Each of a robot's three steered wheels turns with a spur gear under the chassis plate, and its teeth must be fenced off from fingers, cables and lumps of dried compound. The gear measures 204 mm over its teeth, which lie 18 to 36 mm below the plate; on one side, at 120 mm centres, it meets a pinion whose own guard is 57 mm wide, and the plate has M5 threads on a 116 mm radius at 60° and 135° to either side of the line to the pinion. The wheel turns below, so nothing may reach more than 50 mm under the plate; the only load is a knock, and 225 are needed a year.

The guard is a thin ring with ears and a gap, awkward to fold and too few a year to pay for a mould. It is printed in nylon powder, which needs no tool and lets ears and wall be one piece.

The ring is 208 mm inside, 2 mm clear of the teeth all round, with a 2.5 mm wall. It hangs 38 mm from the plate, so it ends 2 mm below the teeth. It has no floor: dust and compound fall out instead of packing into the gear.

Toward the pinion a 58 mm gap takes the neighbouring guard with 0.5 mm to spare on each side. Four ears, 4 mm thick, lie flat on the plate and take M5 screws from below.

The part in FreeCAD (millimetres):

```python
"""Gear guard. A fence round the gear's teeth, open toward the pinion's guard at +y.

The gear turns about the z axis; z = 0 is the floor under the wheels, and the plate's underside is z = 260.
"""

import math
import FreeCAD as App
import Part
from FreeCAD import Vector

PLATE_Z = 260
SLEW_B = 15
SLEW_SUNK = 2
MODULE = 2
GEAR_TEETH = 100
PINION_TEETH = 20
GEAR_W = 18
GEAR_BOSS = 5
GEAR_Z = PLATE_Z + SLEW_SUNK - SLEW_B - GEAR_BOSS - GEAR_W
GUARD_WALL = 2.5
GUARD_GAP = 4
GUARD_EAR = 4
GEAR_EAR_R = 116
GEAR_EAR_ANGLES = (-135, -60, 60, 135)
EAR_WIDTH = 16
CLEARANCE = {3: 3.4, 4: 4.5, 5: 5.5, 6: 6.6, 8: 9, 10: 11}
UP = Vector(0, 0, 1)


def fence(r_in, r_out, opening, low, high):
    """A ring from low to high, with a parallel-sided opening at +y."""
    y_in = math.sqrt(r_in**2 - opening**2)
    y_out = math.sqrt(r_out**2 - opening**2)
    a = Vector(-opening, y_out, low)
    b = Vector(opening, y_out, low)
    c = Vector(opening, y_in, low)
    d = Vector(-opening, y_in, low)
    wire = Part.Wire([
        Part.Arc(a, Vector(0, -r_out, low), b).toShape(),
        Part.LineSegment(b, c).toShape(),
        Part.Arc(c, Vector(0, -r_in, low), d).toShape(),
        Part.LineSegment(d, a).toShape(),
    ])
    return Part.Face(wire).extrude(UP * (high - low))


def gear_guard_ear(root):
    """An ear along +x with its screw hole, from the radius root outward."""
    z = PLATE_Z - GUARD_EAR
    r = EAR_WIDTH / 2
    a = Vector(root, -r, z)
    b = Vector(GEAR_EAR_R, -r, z)
    c = Vector(GEAR_EAR_R, r, z)
    d = Vector(root, r, z)
    wire = Part.Wire([
        Part.LineSegment(a, b).toShape(),
        Part.Arc(b, Vector(GEAR_EAR_R + r, 0, z), c).toShape(),
        Part.LineSegment(c, d).toShape(),
        Part.LineSegment(d, a).toShape(),
    ])
    ear = Part.Face(wire).extrude(UP * GUARD_EAR)
    hole = Part.makeCylinder(CLEARANCE[5] / 2, GUARD_EAR + 1, Vector(GEAR_EAR_R, 0, z - 0.5))
    return ear.cut(hole)


inside = MODULE * (GEAR_TEETH + 2) + GUARD_GAP
opening = MODULE * (PINION_TEETH + 2) / 2 + GUARD_GAP + GUARD_WALL + 0.5

guard = fence(inside / 2, inside / 2 + GUARD_WALL, opening, GEAR_Z - 2, PLATE_Z)

# The ears start in the middle of the wall; their angles are measured from +y toward +x.
ear = gear_guard_ear(inside / 2 + GUARD_WALL / 2)
ears = [ear.rotated(Vector(0, 0, 0), UP, 90 - angle) for angle in GEAR_EAR_ANGLES]

result = guard.multiFuse(ears).removeSplitter()
Part.show(result)
```
